The nozzle of a rotating plasma head is carried and spun by this part at 2,850 rpm, round a fixed Ø20 tube that brings air and arc. Heights are from the head plate's top face. Two bearings of 30 × 42 × 7 mm have their lower faces at −47 and −21; a loose spacer and a circlip for a 30 mm shaft hold their inner rings. Below, the housing narrows to a Ø38 hole. The nozzle screws in at −91 with an M28 × 1.5 thread 10 mm long. A 20 × 26 × 4 mm lip seal at the top keeps gas at up to 2 bar from the motor. A 3 mm round belt runs at +13, an earthing brush at +3.5, and a Ø4 × 1 mm magnet sits at +8. The tube's clamp begins at +20. The arc's 0.5 A returns through this part. 300 a year.

The part is spindle, nozzle holder and conductor at once, close to hot gas. Stainless 303 stands the heat and air, conducts well enough for 0.5 A and turns cleanly.

A 24 mm bore leaves 2 mm round the fixed tube. Outside, the lower part is Ø34, which clears the housing's hole by 2 mm and forms the shoulder for the first bearing at −47. The seat above is Ø30.01, a light press, and ends at the circlip groove at −14. From there up the diameter is slightly smaller, so the bearings slide on freely until they reach their seat.

Bearing seats, belt groove and seal seat are turned in one chucking, so they run true to each other. The belt groove is 0.9 mm deep, as the wall there is only about 3 mm. The other end is then tapped M28 for the nozzle.

Two opposite Ø3 holes take a hook spanner and keep each other in balance. The magnet sits in a pocket 1.2 mm deep, below the surface.

The part in CadQuery (millimetres):

```python
"""Barrel."""

import math
import cadquery as cq

PITCH = {3: 0.5, 4: 0.7, 5: 0.8, 6: 1, 8: 1, 12: 1.5, 16: 1.5, 18: 1, 20: 1.5, 28: 1.5}  # from M8 up the threads are fine
RUN_OUT = 2.5  # pitches of core hole under a blind thread
LEAD = 0.5  # lead-in chamfer of seats and spigots
PRESS = 0.01
POINT = math.tan(math.radians(31))

JET_THREAD_LONG = 10
HOOK_HOLE = 3
HEAD_TUBE_D = 20
SPIN_BEARING, SPIN_BEARING_Z = (30, 42, 7), (-47, -21)
BARREL_D, BARREL_BORE, BARREL_Z, BARREL_THREAD = 34, 24, (-91, 18), 28
SPIN_SEAL = (HEAD_TUBE_D, 26, 4)  # in the barrel's cool end it shuts the gas off from the motor's room; its PTFE lip runs dry, at 3 m/s, on the tube's ground and hard-chromed land
CIRCLIP = 1.5
CIRCLIP_GROOVE_D = 28.6
SPIN_BELT = 3
SPIN_BELT_Z = 13
SPIN_GROOVE = 0.9
MAGNET_Z = 8
MAGNET_D = 4
MAGNET = 1

SPIN_SEAT, CIRCLIP_Z = (SPIN_BEARING[0] + PRESS) / 2, SPIN_BEARING_Z[1] + SPIN_BEARING[2]
THREAD_END = BARREL_Z[0] + JET_THREAD_LONG + 2.5
CORE_R = (BARREL_THREAD - PITCH[BARREL_THREAD]) / 2
CORE_END = THREAD_END + RUN_OUT * PITCH[BARREL_THREAD]
BARREL_PROFILE = [
    # thread and its core hole
    (BARREL_BORE / 2, CORE_END + (CORE_R - BARREL_BORE / 2) * POINT),
    (CORE_R, CORE_END),
    (CORE_R, THREAD_END),
    (BARREL_THREAD / 2, THREAD_END),
    (BARREL_THREAD / 2, BARREL_Z[0]),
    # outside
    (BARREL_D / 2 - LEAD, BARREL_Z[0]),
    (BARREL_D / 2, BARREL_Z[0] + LEAD),
    (BARREL_D / 2, SPIN_BEARING_Z[0] - 0.3),
    (BARREL_D / 2 - 0.3, SPIN_BEARING_Z[0]),
    (SPIN_SEAT, SPIN_BEARING_Z[0]),
    (SPIN_SEAT, CIRCLIP_Z),
    (CIRCLIP_GROOVE_D / 2, CIRCLIP_Z),
    (CIRCLIP_GROOVE_D / 2, CIRCLIP_Z + CIRCLIP + 0.1),
    (SPIN_SEAT - 0.05, CIRCLIP_Z + CIRCLIP + 0.1),
    (SPIN_SEAT - 0.05, BARREL_Z[1] - LEAD),
    (SPIN_SEAT - 0.05 - LEAD, BARREL_Z[1]),
    # seal seat
    (SPIN_SEAL[1] / 2 + 0.3, BARREL_Z[1]),
    (SPIN_SEAL[1] / 2, BARREL_Z[1] - 0.3),
    (SPIN_SEAL[1] / 2, BARREL_Z[1] - SPIN_SEAL[2]),
    (BARREL_BORE / 2, BARREL_Z[1] - SPIN_SEAL[2]),
]
CORD_RADIUS = SPIN_BEARING[0] / 2 - SPIN_GROOVE + SPIN_BELT / 2  # of the round belt's middle


def hook_holes(z):
    """Two opposite holes for a hook spanner, so that the spindle stays balanced."""
    r, top, depth = HOOK_HOLE / 2, BARREL_D / 2, 2
    hole = (
        cq.Workplane("XY", origin=(0, 0, z))
        .polyline([(0, top), (r, top), (r, top - depth), (0, top - depth - r * POINT)])
        .close()
        .revolve(360, (0, 0, 0), (0, 1, 0))
    )
    return hole, hole.mirror("XZ")


belt_groove = (
    cq.Workplane("XZ")
    .moveTo(CORD_RADIUS, SPIN_BELT_Z)
    .circle(SPIN_BELT / 2)
    .revolve(360, (0, 0, 0), (0, 1, 0))
)

magnet_seat = (
    cq.Workplane("YZ", origin=(-SPIN_SEAT, 0, MAGNET_Z))
    .circle((MAGNET_D + 0.05) / 2)
    .extrude(MAGNET + 0.2)
)

barrel = (
    cq.Workplane("XZ")
    .polyline(BARREL_PROFILE)
    .close()
    .revolve(360, (0, 0, 0), (0, 1, 0))
    .cut(belt_groove)
    .cut(magnet_seat)
)
for hook_hole in hook_holes(BARREL_Z[0] + 22):
    barrel = barrel.cut(hook_hole)

result = barrel
```
